This wall parts a solvent spray booth from the exhaust room behind it. One per machine, 30 a year.

- Datum: the wall's lower left corner, on a welded stainless floor; x to the right, z up.
- Floor length 1,956 mm. The roof is 1,208 mm up as far as a beam at x = 830, and 1,088 mm up from there on. The roof is lowered over the wall, so it needs a few millimetres of gap, which is then sealed.
- Cases up to 140 mm wide pass through on upright spindles at x = 118 and 1,695. Their tops are about 190 mm up, and the spindles come through the floor.
- A filter cassette, body 396 x 496 mm, is centred at (560, 388). Four M5 screws on 424 x 524 mm hold it from the booth side.
- A 40 mm pipe passes at (920, 388) and is welded in.
- Cross walls are welded to it, in front at x = 0 and 860, behind at x = 320 and 1,400. The exhaust room lies between the last two, and the cases pass on either side of it.
- Washed with solvent.

Solvent washing rules out paint, and the wall is welded to a stainless floor. So it is 2 mm stainless 304, laser cut flat with every opening in one pass.

- The top is stepped, 1,204 mm high and then 1,084 mm from x = 826. That leaves 4 mm under both roofs and beside the beam.
- The two passages are 190 mm wide, which gives a 140 mm case 25 mm on each side. They are 250 mm high and open at the bottom, because the spindles come through the floor.
- The filter window is 400 x 500 mm, 2 mm clear of the cassette all round. Four 7 mm holes take M5 rivet nuts, since 2 mm of sheet holds too little thread.
- The pipe's hole is 40.2 mm, close enough to weld round.

A sheet this size would drum by itself, but floor and cross walls are welded to it.

The laser leaves sharp edges, and hands meet them at washing and at each filter change. The wall's right end also stands free just inside a door, and its left end beside the opening where the cases are loaded. So the edges of both passages, the filter window and both upright ends are broken by 0.3 mm on both sides, with a flap wheel before the wall is welded in.

CAD program (build123d, mm):

```python
"""Booth wall, drawn lying flat from its lower left corner: the height, z in the brief, is y here."""

import math
from build123d import *

X, Y, Z = Vector(1, 0, 0), Vector(0, 1, 0), Vector(0, 0, 1)
CUT = Mode.SUBTRACT


def corners(w, h, x=0, y=0):
    return [(x + i * w / 2, y + j * h / 2) for i, j in ((1, 1), (-1, 1), (-1, -1), (1, -1))]


RIVET_NUT = (7, 9)
SWITCH = (60, 24, 11)
EDGE_BREAK = 0.3  # on the cut edges that a hand meets
TUBES, SHEETS, MESHES = {}, {}, {}
CAGE_Z = 50
CAGE_H = 2000
CAGE_TOP = CAGE_Z + CAGE_H
FILLER_Z = 160
SHEETS.update({"Floor tab": (110, 60, 6, 0), "Door stop": (300, 37, 5, 0), "Cage filler": (130, CAGE_TOP - FILLER_Z, 2, 75)})
STAND_W = 580
STAND_D = 620
STAND_SHELF = 105
SHEETS.update({"Stand plate": (STAND_W, STAND_D, 20, 0), "Stand foot": (110, 60, 12, 0), "Stand bracket": (60, STAND_SHELF + 8, 4, 50)})
LEFT, MIDDLE, RIGHT, FRONT, SIDE_POST, REAR = 1330, 2330, 3460, 630, 1930, 2980  # where the machine frame's tubes of 60 begin
SILL_TOP = 150
LOW_ROOF = 2050
ROOF = 2170
SKIN = 2
FACE_Y = 600
CABINET_W = 1160
CABINET_BACK = 930
PAN = 30
DECK_AT = (1540, 1000)
FLOOR_Z = 960
FOOT_PLATE = 20
TAB = (60, 80, 6)
POST_CAP = 8
CHAIN_PITCH = 38.1
SPROCKET_TEETH = 20
STATION = 5 * CHAIN_PITCH
SPROCKET_R = CHAIN_PITCH / 2 / math.sin(math.pi / SPROCKET_TEETH)
LOOP_AT, LOOP = (1740, 1200), (7 * STATION, 8 * STATION)
RUN_X = (LOOP_AT[0] - SPROCKET_R, LOOP_AT[0] + LOOP[0] + SPROCKET_R)
TAKE_UP_AT = (DECK_AT[0], 2635)
FLOOR_SLOT = 24
SPIN_ARM = 110
BOOTH_LEFT = 1500
BOOTH_REAR = 1295
OVEN_FRONT = 1960
LINER_GAP = 4
PASSAGE = (190, 250)
FILTER = (400, 500)
FILTER_Z = 1350
FILTER_X = 2060
FILTER_SCREWS = corners(FILTER[0] + 24, FILTER[1] + 24)
WALL_Z = FLOOR_Z + SKIN
TRAY_Y, FLOOR_Y = FRONT + 62, CABINET_BACK + 60 + LINER_GAP
BOOTH_RETURN_X = LEFT + 60 + LINER_GAP
LINER_RIGHT, LINER_REAR, WALL_H, LOW_WALL_H = RIGHT - LINER_GAP, REAR - LINER_GAP, ROOF - WALL_Z - LINER_GAP, LOW_ROOF - WALL_Z - LINER_GAP
WOOL = 50
OVEN_RIGHT = 3300
OVEN_TOP = 1400
OVEN_Y = OVEN_FRONT + SKIN + WOOL
OVEN_W, OVEN_D, OVEN_H = OVEN_RIGHT - BOOTH_LEFT, LINER_REAR - OVEN_Y, OVEN_TOP - WALL_Z
REAR_WINDOW = (900, 860)
COVER_MARGIN = 25
PIPE_Z, PURGE_PIPE, PURGE_X = 1350, (50, 1.5, 90), 2200  # the height of every pipe; the purge pipe does not pass this wall
DRYING_PIPE = (40, 1.5, 60)
DRYING_X = 2420
PANEL_W = 683
PANEL_TAB = (40, 120, 6)
SHEETS.update({
    "Foot plate": (60, 60, FOOT_PLATE, 0), "Deck": (1735, TAKE_UP_AT[1] - 5 - DECK_AT[1], 6, 0), "Take-up deck": (1735, 250, 6, 0), "Take-up lug": (40, 40, 12, 0), "Pot shelf": (360, 780, 3, 70),
    "Post tab": (*TAB, 0), "Post cap": (40, 40, POST_CAP, 0), "Nut plate": (124, 124, 10, 0), "Spin plate": (SPIN_ARM + 75, 100, 6, 0), "Panel tab": (*PANEL_TAB, 0), "Gun plate": (215, 50, 6, 0), "Guard bracket": (50, 135, 6, 0),
    "Outer floor": (LINER_RIGHT - BOOTH_LEFT, LINER_REAR - FLOOR_Y, SKIN, 0), "Inner floor": (LOOP[0] + 2 * SPROCKET_R - FLOOR_SLOT, LOOP[1] + 2 * SPROCKET_R - FLOOR_SLOT, SKIN, 0),
    "Drip tray": (MIDDLE - LINER_GAP - BOOTH_LEFT, FLOOR_Y - TRAY_Y, SKIN, 25),
    "Booth wall": (LINER_RIGHT - BOOTH_LEFT, WALL_H, SKIN, 0), "Oven wall": (LINER_RIGHT - BOOTH_LEFT, WALL_H, SKIN, 0), "Booth side": (BOOTH_REAR - TRAY_Y - 2 * SKIN, WALL_H, SKIN, BOOTH_LEFT + SKIN - BOOTH_RETURN_X),
    "Tunnel wall": (BOOTH_REAR - FLOOR_Y, LOW_WALL_H, SKIN, 0), "Plenum side": (OVEN_FRONT - BOOTH_REAR - SKIN, WALL_H, SKIN, 0), "Booth lip": (OVEN_FRONT - BOOTH_REAR - SKIN, 25, SKIN, 0),
    "Filter wall": (OVEN_FRONT - BOOTH_REAR - SKIN, LOW_WALL_H, SKIN, 0), "Oven front": (OVEN_W, OVEN_H, SKIN, 0), "Oven back": (OVEN_W, OVEN_H, SKIN, 0), "Oven side": (OVEN_D - 2 * SKIN, OVEN_H, SKIN, 0),
    "Nozzle sheet": (OVEN_W - 2 * SKIN, OVEN_D - 2 * SKIN, SKIN, 0), "Oven lid": (OVEN_W, OVEN_D, SKIN, 0), "Rear cover": (REAR_WINDOW[0] + 2 * COVER_MARGIN, REAR_WINDOW[1] + 2 * COVER_MARGIN, SKIN, 0),
    "Valve panel": (REAR - SIDE_POST, LOW_ROOF - SILL_TOP, SKIN, 0), "Actuator pad": (*SWITCH[:2], 10, 0),
    "Side panel": (REAR - SIDE_POST, LOW_ROOF - SILL_TOP, SKIN, 0), "Rear panel": (RIGHT + 60 - LEFT, LOW_ROOF - SILL_TOP, SKIN, 0), "Side fascia": (SIDE_POST + 60 - FRONT, 230, SKIN, 0),
    "Fascia": (MIDDLE + 60 - LEFT, 95, SKIN, PAN), "Roof": (MIDDLE + 60 - LEFT, REAR + 60 - FRONT, SKIN, 0), "Low roof": (RIGHT - MIDDLE, REAR + 60 - CABINET_BACK, SKIN, 0),
    "Booth door": (961, 1903, SKIN, PAN), "Cabinet shell": (CABINET_W, LOW_ROOF - SILL_TOP - 2 * SKIN, SKIN, CABINET_BACK - FACE_Y - PAN), "Cabinet top": (CABINET_W, CABINET_BACK - FACE_Y - PAN, SKIN, 0),
    "Cabinet floor": (CABINET_W, CABINET_BACK - FACE_Y - PAN, SKIN, 0), "Operator panel": (PANEL_W, LOW_ROOF - SILL_TOP, SKIN, PAN),
    "Cabinet door": (CABINET_W - PANEL_W - 4, LOW_ROOF - SILL_TOP - 6, SKIN, PAN - 3), "Mounting plate": (1000, 1700, SKIN, 22)})
HOOD_W = 360
HOOD_L = 920
HOOD_EAVE = 158
HOOD_H = 308
FLAP_AT = (-165, 6)
SHEETS.update({"Hood side": (HOOD_L, HOOD_H, SKIN, 0), "Hood flap": (HOOD_W / 2 - SKIN - FLAP_AT[0], HOOD_EAVE - 2 * FLAP_AT[1], SKIN, 0)})
MAGAZINE_CARRIAGE = (130, 116, 65)
COMB_TOOTH = (40, 70, 8)
TABLE = (750, 300, 400)
SHEETS.update({"Lift foot plate": (290, 300, 12, 0), "Lift top plate": (290, 260, 12, 0), "Lift carriage": (250, 182, 12, 0), "Table top": (*TABLE[:2], 6, 0), "Tray": (520, 400, SKIN, 70),
               "Magazine pad": (60, 160, 15, 0), "Comb foot": (MAGAZINE_CARRIAGE[0], 100, 8, 0), "Comb tooth": (*COMB_TOOTH, 0)})


def block(x0, x1, y0, y1, z0, z1, mode=Mode.ADD, at=Location()):
    with Locations(at * Pos(x0, y0, z0)):
        Box(x1 - x0, y1 - y0, z1 - z0, align=Align.MIN, mode=mode)


def rod(d, z0, z1, mode=Mode.ADD, at=Location(), points=((0, 0),)):
    with Locations(*(at * Pos(x, y, (z0 + z1) / 2) for x, y in points)):
        Cylinder(d / 2, abs(z1 - z0), mode=mode)


def pad(w, h, r, z0, z1, mode=Mode.ADD, at=Location()):
    with BuildSketch(Plane(at * Pos(0, 0, z0))) as outline:
        RectangleRounded(w, h, r)
    extrude(outline.sketch, z1 - z0, mode=mode)


def sheet(name, flanges=""):
    """A sheet from the origin, with flanges turned up on its left, right, bottom and top edges."""
    width, height, t, depth = SHEETS[name]
    x0, x1, y0, y1 = 2 * t * ("l" in flanges), width - 2 * t * ("r" in flanges), 2 * t * ("b" in flanges), height - 2 * t * ("t" in flanges)
    block(x0, x1, y0, y1, 0, t)
    edges = {"l": ((x0, y1), -X, y1 - y0), "r": ((x1, y0), X, y1 - y0), "b": ((x0, y0), -Y, x1 - x0), "t": ((x1, y1), Y, x1 - x0)}
    gap = t if len(flanges) > 2 else 0
    for side in flanges:
        (x, y), out, length = edges[side]
        with BuildSketch(Plane(Vector(x, y) + Z.cross(out) * gap, out, out.cross(Z))) as section:
            with BuildLine():
                RadiusArc((0, 0), (2 * t, 2 * t), -2 * t)
                Polyline((2 * t, 2 * t), (2 * t, depth), (t, depth), (t, 2 * t))
                RadiusArc((t, 2 * t), (0, t), t)
                Line((0, t), (0, 0))
            make_face()
        extrude(section.sketch, length - 2 * gap, dir=Z.cross(out))


def passage(x, thick=SKIN):
    pad(PASSAGE[0], 2 * PASSAGE[1], 15, 0, thick, CUT, Pos(x, 0))


def pipe_hole(x, pipe, thick=SKIN):
    rod(pipe[0] + 0.2, 0, thick, CUT, Pos(x - BOOTH_LEFT, PIPE_Z - WALL_Z))


def filter_window(x):
    at = Pos(x, FILTER_Z - WALL_Z)
    pad(*FILTER, 5, 0, SKIN, CUT, at)
    rod(RIVET_NUT[0], 0, SKIN, CUT, at, FILTER_SCREWS)


name = "Booth wall"
filtered = True

with BuildPart() as wall:
    sheet(name)
    block(MIDDLE - LINER_GAP - BOOTH_LEFT, RIGHT, LOW_WALL_H, ROOF, 0, SKIN, CUT)
    for x in RUN_X:
        passage(x - BOOTH_LEFT)
    pipe_hole(DRYING_X, DRYING_PIPE)
    if filtered:
        filter_window(FILTER_X - BOOTH_LEFT)
    else:
        pipe_hole(PURGE_X, PURGE_PIPE)
    # Every upright edge but the short one at the top's step; the break runs on round the corners of passages and window
    chamfer([edge for edge in wall.edges().filter_by(Axis.Y) if edge.length > 200], EDGE_BREAK)

result = wall.part
```
